Needed: the driven wheel of a shaker's belt drive, which also carries the crank's counterweight. 2,000 a year.

- A round 3 mm belt comes from a motor pulley of 24 mm pitch diameter at 2,500 rpm. The crank must turn at 500 rpm and needs 190 N mm.
- It lies on a shaft collar, 44 mm across, and is centred by a 25.96 mm spigot. The belt's middle runs 3 mm above the collar's face.
- The collar has M4 threads at radius 18 mm, at 0°, 100° and 220° seen from above. The crank pin points to 270°.
- It is lowered over the pin, which reaches 12.5 mm from the axis.
- The counterweight, 0.44 kg, hangs underneath at 90°, 51 mm from the axis. It has two M5 threads, 12 mm either side of that line.
- Parts above start 13 mm over the collar's face; the wheel may be 150 mm across.
- No balancing or setting in assembly.

From 2,500 to 500 rpm is 5 to 1, so a 24 mm motor pulley asks for a pitch diameter of 120 mm here. The belt's driving pull is then only 190 / 60 = 3.2 N.

The wheel is turned from aluminium bar as a plain disc, 123 mm across and 6 mm thick. The groove is round-bottomed and 3 mm deep, so the belt lies wholly inside it, between edges 1.5 mm thick. With the disc's underside on the collar, the groove's middle is at the belt's height.

A 26 mm bore centres it on the spigot and passes over the pin with 0.5 mm to spare. Three 4.5 mm holes repeat the collar's uneven pattern. The disc fits in one position only, and not upside down, so the weight always ends up opposite the pin.

At 500 rpm the weight pulls outward with 0.44 x 0.051 x 52.4² = 62 N. Two 5.5 mm holes take its screws from above.

The part in CadQuery (millimetres):

```python
"""Large pulley."""

import math

import cadquery as cq

CUP_PITCH_R = 18
SPIGOT = 26
PULLEY_W = 6
PULLEY_D = 120
BELT_D = 3
WEIGHT_R = 51
WEIGHT_SCREWS = [(-12, 0), (12, 0)]


def on_circle(radius, angles):
    return [
        (radius * math.cos(math.radians(a)), radius * math.sin(math.radians(a)))
        for a in angles
    ]


PULLEY_SCREWS = on_circle(CUP_PITCH_R, (0, 100, 220))  # uneven: the pulley fits only with its weight opposite the pin


def pulley(pitch_d, bore):
    groove = (
        cq.Workplane("XZ")
        .moveTo(pitch_d / 2 + BELT_D, PULLEY_W / 2)
        .slot2D(3 * BELT_D, BELT_D)
        .revolve(360, (0, 0, 0), (0, 1, 0))
    )
    return (
        cq.Workplane("XY")
        .circle((pitch_d + BELT_D) / 2)
        .circle(bore / 2)
        .extrude(PULLEY_W)
        .cut(groove)
    )


result = (
    pulley(PULLEY_D, SPIGOT)
    .faces(">Z")
    .workplane(origin=(0, 0, 0))
    .pushPoints(PULLEY_SCREWS)
    .hole(4.5)
    .faces(">Z")
    .workplane(origin=(0, WEIGHT_R, 0))
    .pushPoints(WEIGHT_SCREWS)
    .hole(5.5)
)
```
